The open ends of a timing belt must be held without slipping, and this piece presses one end into its holder.

1. Belt: HTD 5M, 30 mm wide. Teeth 2.1 mm high at 5 mm pitch, facing this piece; back 1.6 mm thick.
2. Holder: 45 mm long, with a channel 30.6 mm wide. The channel's roof lies 7 mm above the seat for this piece, and the seat is 48.4 mm wide.
3. Four M4 screws come through the holder at (±19, ±11) mm and reach about 5 mm past the seat.
4. The belt's back should be squeezed by about 0.2 mm, whatever the screws' torque.
5. Pull: up to 1,650 N along the belt.
6. Below the seat there is 18.9 mm to a fixed beam.
7. 400 a year.

Friction alone is a poor hold on a smooth belt, so the teeth carry the pull. The holder's 45 mm gives nine teeth at 5 mm pitch, with 1,650/9 = 183 N on each.

The piece is a flat base, 48 x 45 x 5.2 mm, with a rib 30 mm wide that enters the channel. The rib is 5.6 mm high. In a 7 mm channel that leaves 1.4 mm for the 1.6 mm back, so the squeeze is fixed once the base meets its seat. The grooves are 2.2 mm deep for 2.1 mm teeth, so the rib's lands meet the belt first. Once the base is seated the tooth tips bottom too: there is 1.4 + 2.2 = 3.6 mm for a belt 3.7 mm thick, so they are pressed by 0.1 mm, half as far as the back under the lands.

The M4 threads are in the base itself and have only about 5 mm to hold in. I therefore mill it from mild steel; aluminium would give weaker threads at that depth. It reaches 5.2 mm below the seat, well clear of the beam.

CAD program (build123d, mm):

```python
"""Clamp plate. Its rib enters the belt channel and grips nine HTD 5M teeth."""

from build123d import *

BELT_PITCH = 5
BELT_W = 30
BELT_BACK = 1.6
GROOVE_DEPTH = 2.2
CHANNEL_DEPTH = 7
BELT_SQUEEZE = 0.2  # an eighth of the belt's back, with the clamp plate screwed down metal on metal
CLAMP_W, CLAMP_TEETH, CLAMP_T, CLAMP_GROOVE_R = 48, 9, 5.2, 1.5
CLAMP_L = CLAMP_TEETH * BELT_PITCH
CLAMP_RIB = CHANNEL_DEPTH - BELT_BACK + BELT_SQUEEZE
CLAMP_SCREW_X = 19
CLAMP_SCREW_Y = 11
DOWN = (Align.CENTER, Align.CENTER, Align.MAX)
UP = (Align.CENTER, Align.CENTER, Align.MIN)
SIDES = (-1, 1)


def hole(d, depth):
    Cylinder(d / 2, depth, align=DOWN, mode=Mode.SUBTRACT)


def tooth_gap(radius, depth):
    """A round-bottomed HTD tooth or gap that starts at y = 0 and reaches to -depth."""
    with BuildSketch() as gap:
        SlotCenterPoint((0, 0), (0, radius - depth), 2 * radius)
        Rectangle(2 * radius, depth, align=(Align.CENTER, Align.MAX), mode=Mode.INTERSECT)
    return gap.sketch


CLAMP_HOLES = [(sx * CLAMP_SCREW_X, sy * CLAMP_SCREW_Y) for sx in SIDES for sy in SIDES]

with BuildPart() as clamp:
    Box(CLAMP_W, CLAMP_L, CLAMP_T, align=DOWN)
    Box(BELT_W, CLAMP_L, CLAMP_RIB, align=UP)
    with BuildSketch(Plane.YZ):
        with Locations((0, CLAMP_RIB)), GridLocations(BELT_PITCH, 0, CLAMP_TEETH, 1):
            add(tooth_gap(CLAMP_GROOVE_R, GROOVE_DEPTH))
    extrude(amount=BELT_W / 2, both=True, mode=Mode.SUBTRACT)
    with Locations(*CLAMP_HOLES):
        hole(4, CLAMP_T)

result = clamp.part
```
